Keep rain and hose water off a stepper motor driver that rides on an outdoor vehicle. The box stands on a steel shelf, in a room 165 mm wide (x), 120 deep (y) and 60 high. Datum: the middle of that room, on the shelf.

The driver is 118 × 75.5 × 34 mm with its middle at (−9, −14.5). Its ears are bolted through the shelf with M4 at (−65, −14.5) and (47, −14.5). Its two cable plugs point to +y at x −33 and 15 and reach y 31.

Five panel sockets with M16×1.5 threads, 9 mm long, and 19 mm hexagons bring the cables in: three from +x, two from +y. Their nuts are 3.5 mm thick. Outside, sockets and plugs reach 46 mm from the box; the room is open to +x and +y for them. A flat steel lid closes the top with four 2.9 × 13 mm tapping screws, over 3 mm foam that should be squeezed to 2. 100 a year, and no money for a mould.

With no mould, sintered PA12 gives a closed tub with its screw posts in one piece. It measures 156 × 113 × 35 outside, with walls of 2.5: socket nuts then use 6 of their 9 mm of thread.

Length and depth come from the cables. Behind the +x sockets about 19 mm remain to the driver, and behind the +y ones 16 mm to its plugs, room to turn a lead. The socket holes are 16.3 mm wide, near half height. The three on one wall stand 28 mm apart, which leaves 6 mm between the corners of their hexagons.

Each corner has a post with a 5 mm pip that stands 2 mm above the rim. The lid seats on the pips, so the foam is squeezed to 2 mm however hard the screws are driven. That puts the lid at 37 mm, 0.5 above the driver. The driver's own bolts pass through the floor and hold the box as well. Their 4.5 mm holes leave 0.25 mm round an M4, where hose water on the shelf would creep in. So when the box is fitted, each hole gets a 3 mm bead of neutral-cure silicone round it, between floor and shelf, and more on the bolt's shank, and the bolts are tightened while it is wet. Whoever changes the driver later has to renew both.

CAD program (FreeCAD, mm):

```python
"""Driver box."""

import FreeCAD as App
import Part
from FreeCAD import Vector


def square_of(x, y):
    return [(i * x / 2, j * y / 2) for j in (-1, 1) for i in (-1, 1)]


RIGHT = Vector(1, 0, 0)
AFT = Vector(0, 1, 0)
BOX_WALL = 2.5
BOX_R = 5
LID_INSET = 4.5
SEAL_SET = 2
PIP_D = 5
PORT_D = 16
DRIVER_AT = (-9, -14.5)
DRIVER_BOLT_X = 56
DRIVER_PLUG_X = 24
DRIVER_BOX = (156, 113, 35)
DRIVER_PORT_Z = 18.5
DRIVER_BOLTS = [(DRIVER_AT[0] + way * DRIVER_BOLT_X, DRIVER_AT[1]) for way in (-1, 1)]
DRIVER_PORTS = [  # centre switch, signals, supply; motor, encoder
    *[(Vector(DRIVER_BOX[0] / 2, y, DRIVER_PORT_Z), RIGHT) for y in (27, -1, -29)],
    *[(Vector(DRIVER_AT[0] + way * DRIVER_PLUG_X, DRIVER_BOX[1] / 2, DRIVER_PORT_Z), AFT) for way in (1, -1)],
]


def cylinders(places, d, low, high):
    return [Part.makeCylinder(d / 2, high - low, Vector(x, y, low)) for x, y in places]


def lid_screws(size):
    return square_of(size[0] - 2 * LID_INSET, size[1] - 2 * LID_INSET)


size = DRIVER_BOX
ports = DRIVER_PORTS
bolts = DRIVER_BOLTS

box = Part.makeBox(*size, Vector(-size[0] / 2, -size[1] / 2, 0))
uprights = [e for e in box.Edges if e.BoundBox.ZLength > size[2] / 2]
box = box.makeFillet(BOX_R, uprights)

# the screw columns fill the corners of the cavity
cavity = Part.makeBox(
    size[0] - 2 * BOX_WALL,
    size[1] - 2 * BOX_WALL,
    size[2],
    Vector(BOX_WALL - size[0] / 2, BOX_WALL - size[1] / 2, BOX_WALL),
)
cavity = cavity.cut(cylinders(lid_screws(size), 8, 0, 2 * size[2]))
box = box.cut(cavity)

box = box.fuse(cylinders(lid_screws(size), PIP_D, size[2], size[2] + SEAL_SET)).removeSplitter()

holes = cylinders(lid_screws(size), 2.3, size[2] - 11, size[2] + SEAL_SET)
holes += cylinders(bolts, 4.5, 0, BOX_WALL)  # sealed with silicone, under the floor and on the bolt
holes += [Part.makeCylinder((PORT_D + 0.3) / 2, BOX_WALL, at, -out) for at, out in ports]

result = box.cut(holes).removeSplitter()
Part.show(result)
```
